Claws hold the flanged sections of a vacuum furnace down at their rims, so that they cannot lift if argon pressure builds up. Datum: the top edge of the flange, x outward from its rim, z up.

- Flange: 45 thick, 1,750 across, rim chamfered by 2. The furnace's outer wall rises from its top at x -25, with a weld at its foot; the claw must stay clear of both.
- Outside it, 78 below the flange's top, lies a steel landing that reaches at least to x 50 and is 50 wide or more. It has an M12 thread at x 22.
- The screw is M12 x 110 and needs at least 14 mm of thread.
- Worst load: 3.5 kN upward at each claw. It comes from 0.13 bar under the lid, less the lid's weight, shared by three claws.
- Some are taken off by hand after every run; warm, dry air.
- 2,200 a year, eleven per furnace.

One screw has to press on a flange that it does not pass through, so the claw is a lever. The nose lies on the flange, the heel stands on the landing 78 mm below, and the screw pulls between them.

The nose bears about 10 mm inside the rim and the heel's middle is at x 38. With the screw at x 22, it must pull three times the nose's force, 10.5 kN. An M12 carries that.

The weakest section is at the 13.5 mm screw hole, where 16 mm of height and 16.5 mm of width remain. The moment of 3.5 kN x 32 mm gives 159 MPa. 304L yields at about 200 MPa, so the screw is tightened to 12 kN at most.

The whole outline lies in one plane, so the claw is plasma-cut from 30 mm plate, drilled and tumbled, which makes it safe for bare hands. Under the 16 mm head the screw has 16 mm left for the thread.

The model, in build123d:

```python
"""Claw."""

from build123d import *

BASE_Z = 2020  # underside of the baseplate
FLOOR_Z = 2075  # furnace floor
CLEAR = {4: 4.5, 6: 6.6, 8: 9, 10: 11, 12: 13.5, 16: 17.5, 20: 22, 24: 26}
CENTRE = ((0, 0),)
BASE_RIM = 22
BASE_T = FLOOR_Z - BASE_Z
CLAW_R = 897
FLANGE_D = 1750
FLANGE_T = 45
CLAMP_SCREW = [(CLAW_R - FLANGE_D / 2, 0)]


def prism(sketch, a, b, axis="Z", mode=Mode.ADD):
    """Extrudes a sketch from a to b along an axis. It is drawn in (y, z) for X, (x, z) for Y and (x, y) for Z."""
    plane = {"X": Plane.YZ.offset(a), "Y": Plane.XZ.offset(-b), "Z": Plane.XY.offset(a)}[axis]
    extrude(plane * sketch, b - a, dir=plane.z_dir, mode=mode)


def outline(*corners):
    """A polygon; a third number rounds that corner."""
    points = [c[:2] for c in corners]
    clockwise = sum(p[0] * q[1] - q[0] * p[1] for p, q in zip(points, points[1:] + points[:1])) < 0
    with BuildSketch(mode=Mode.PRIVATE) as sketch:
        Polygon(*(points[::-1] if clockwise else points), align=None)
        for u, v, radius in (c for c in corners if len(c) == 3):
            fillet(sketch.vertices().sort_by_distance((u, v, 0))[0], radius)
    return sketch.sketch


def boss(d, a, b, at=CENTRE, axis="Z", mode=Mode.ADD):
    with BuildSketch(mode=Mode.PRIVATE) as sketch:
        with Locations(*at):
            Circle(d / 2)
    prism(sketch.sketch, a, b, axis, mode)


def bore(d, a, b, at=CENTRE, axis="Z"):
    boss(d, a, b, at, axis, Mode.SUBTRACT)


heel = FLANGE_T + BASE_T - BASE_RIM

with BuildPart() as part:
    prism(outline((-18, 0), (32, 0), (32, -heel), (44, -heel), (44, 16), (-10, 16), (-18, 8)), -15, 15, "Y")
    bore(CLEAR[12], 0, 16, CLAMP_SCREW)

result = part.part
```
